A classroom robot has an infrared emitter and a receiver in its nose. Each looks out through a cap that you are to design.

- The cap must pass near infrared, hold back most visible light and hide the electronics.
- It sits in a 6.45 mm round hole through a 1.4 mm wall. Datum: the wall's inner face.
- Behind the wall is a round pocket 8.5 mm wide. The circuit board lies 5.2 mm behind the datum, and its parts need at least 3.5 mm of that.
- In front, a hood ends 3.8 mm ahead of the datum. The cap must stay behind its edge, safe from scratches on a table.
- Fingers will poke it, and it must not fall out forward.
- Yearly need: 40,000, two per robot.

Red polycarbonate passes infrared, cuts most other light and takes a poke without cracking. A polished mould gives the clear surface directly.

The body is 6.4 mm across, 0.05 mm less than its hole. A flange of 7.8 mm and 1.1 mm thick bears on the wall from inside, so the cap can't come out forward. The flange is also the face for the adhesive and the place for the gate, out of the light's way. It leaves 4.1 mm to the board.

The dome peaks 3.0 mm ahead of the datum, 0.8 mm behind the hood's edge. I hollow the cap from behind to keep its wall at 1.2 to 1.4 mm. A solid plug would sink as it cools and distort the view.

The model, in OpenSCAD:

```openscad
// Lens.

$fn = 96;

LENS_D = 6.4;

r = LENS_D / 2;
edge_z = 1.6;  // where the dome meets the side
top_z = 3;
dome_h = top_z - edge_z;
dome_r = (r * r + dome_h * dome_h) / (2 * dome_h);
dome_a = asin(r / dome_r);
dome_steps = 24;

// A domed cap over the emitter or the receiver, bonded in from behind by its flange.
module lens() {
    dome = [for (i = [0 : dome_steps])
        let (a = dome_a * i / dome_steps)
        [dome_r * sin(a), top_z - dome_r * (1 - cos(a))]];

    rotate_extrude()
        polygon(concat(
            [[r, 0], [r + 0.7, 0], [r + 0.7, -1.1], [r - 1.2, -1.1], [r - 1.25, 1.1], [0, 1.7]],
            dome
        ));
}

lens();
```
